You're designing the frame that hangs a pallet truck's drive unit from its two guide sleeves. Datum: steering axis, z = 0 on top of the drive plate.

- **Drive plate, below:** 370 x 310 mm, centred at x -20. Eight M12 fixings at x -187.5, -20 and 147.5, y 0 and ±137.5, without the middle one.
- **Standing on the plate:** a motor and a ring of screw heads, within 110.5 mm of the axis; flanges of 84 mm at (-132, -55) and 66 mm at (-132, 55).
- **Sleeves:** at (±255, 0), spigot 49.6 mm, flange 84 mm resting on your part, six M8 threads on 67 mm, the first at 30°. Screws come from below. Both flanges must sit in one plane, and the sleeves must be free to shift slightly until the rods have set their distance.

The tyre pushes up with 6.3 kN, and a laden stop pulls with 2.9 kN at the floor, 337 mm down. 300 a year.

In a laden stop each sleeve sees about 2.9 x 0.337/2 = 0.49 kN m at the plate's level, so the frame must be stiff out to its ears. It is one 15.88 mm S235 plate, laser-cut, and bolted flat to the drive plate so that the two bend together.

The outline repeats the drive plate's 370 x 310 mm and runs out in tapering arms to ears of 45 mm radius, 3 mm beyond the sleeve flanges. A 290 x 236 mm window clears the motor and leaves rails of 40 and 37 mm for the M12 screws. It passes the ring of screw heads by at least 7.5 mm. Two 88 mm cut-outs clear the smaller units and narrow one rail to 29 mm there.

Laser-cut plate isn't flat enough for the sleeves. Both ears are bored to 50 mm and faced to 15.4 mm in one set-up, so their seats share a plane. The bore leaves the spigots 0.2 mm all round, which is the shift they need. Four 6.6 mm holes hold the plate down for this.

The part in build123d (millimetres):

```python
"""Drive carrier. The sprung frame that the drive plate hangs under; both ears are bored and faced in one set-up"""

from math import atan2, cos, degrees, hypot, radians, sin, acos
from build123d import *

T16 = 15.88
CLEAR = {3: 3.4, 4: 4.5, 5: 5.5, 6: 6.6, 8: 9, 10: 11, 12: 13.5}
SIDES = (1, -1)
PLATE_L = 370
PLATE_W = 310
PLATE_SHIFT = -20
PLATE_BOLTS = [(PLATE_SHIFT + i * 167.5, j * 137.5) for i in (-1, 0, 1) for j in (-1, 0, 1) if i or j]
STEER_AT = (-132, -55)
ENCODER_AT = (-132, 55)
SPRING_X = 255
SLEEVE_D = 50
SLEEVE_PCD = 67
EAR_R = 45
EAR_T = 15.4
LOW = (Align.CENTER, Align.CENTER, Align.MIN)


def polar(r, angle, about=(0, 0)):
    return about[0] + r * cos(radians(angle)), about[1] + r * sin(radians(angle))


def ring_of(pcd, count, start=0, about=(0, 0)):
    return [polar(pcd / 2, start + 360 * k / count, about) for k in range(count)]


def corners(w, h, about=(0, 0)):
    return [(about[0] + i * w / 2, about[1] + j * h / 2) for i in SIDES for j in SIDES]


def mirrored(half):
    """The points of one half, then those of the other in reverse."""
    return [*half, *[(-x, y) for x, y in reversed(half) if x]]


def outline(points, radius=0, mode=Mode.ADD):
    """A polygon, with rounded corners if a radius is given."""
    turn = sum(a[0] * b[1] - b[0] * a[1] for a, b in zip(points, [*points[1:], points[0]]))
    face = Face(Wire.make_polygon(points if turn > 0 else points[::-1]))
    return add(face.fillet_2d(radius, face.vertices()) if radius else face, mode=mode)


def holes(d, points):
    with Locations(*points):
        Circle(d / 2, mode=Mode.SUBTRACT)


def window(w, h, radius, *points):
    with Locations(*points):
        RectangleRounded(w, h, radius, mode=Mode.SUBTRACT)


def boss(d, zs, *points, mode=Mode.ADD):
    with Locations(*[(x, y, min(zs)) for x, y in points or [(0, 0)]]):
        Cylinder(d / 2, abs(zs[1] - zs[0]), align=LOW, mode=mode)


def bore(d, zs, *points):
    boss(d, zs, *points, mode=Mode.SUBTRACT)


def web(*circles):
    """A lever's outline: (middle, radius) circles, each joined to the first by its two tangents."""
    (a, ra), faces = circles[0], [Face(Wire.make_circle(r, Plane((*at, 0)))) for at, r in circles]
    for b, rb in circles[1:]:
        heading, spread = degrees(atan2(b[1] - a[1], b[0] - a[0])), degrees(acos((ra - rb) / hypot(b[0] - a[0], b[1] - a[1])))
        outline([polar(ra, heading - spread, a), polar(rb, heading - spread, b), polar(rb, heading + spread, b), polar(ra, heading + spread, a)])
    add(faces)


CLAMP_HOLES, SLEEVE_SCREWS, EAR_FACE_D = corners(170, 275, (PLATE_SHIFT, 0)), ring_of(SLEEVE_PCD, 6, 30), 2 * EAR_R + 2


def drive_carrier_blank():
    with BuildPart() as carrier:
        with BuildSketch():
            with Locations((PLATE_SHIFT, 0)):
                RectangleRounded(PLATE_L, PLATE_W, 12)
            web(((0, 0), 140), *[((s * SPRING_X, 0), EAR_R) for s in SIDES])
            window(290, 236, 30, (PLATE_SHIFT, 0))
            holes(88, [STEER_AT, ENCODER_AT])
            holes(CLEAR[12], PLATE_BOLTS)
            holes(CLEAR[6], CLAMP_HOLES)  # hold it down for boring
            holes(SLEEVE_D, mirrored([(SPRING_X, 0)]))
            holes(CLEAR[8], mirrored([(SPRING_X + x, y) for x, y in SLEEVE_SCREWS]))
        extrude(amount=T16)
    return carrier.part


with BuildPart() as carrier:
    add(drive_carrier_blank())
    bore(EAR_FACE_D, (EAR_T, T16), *mirrored([(SPRING_X, 0)]))

result = carrier.part
```
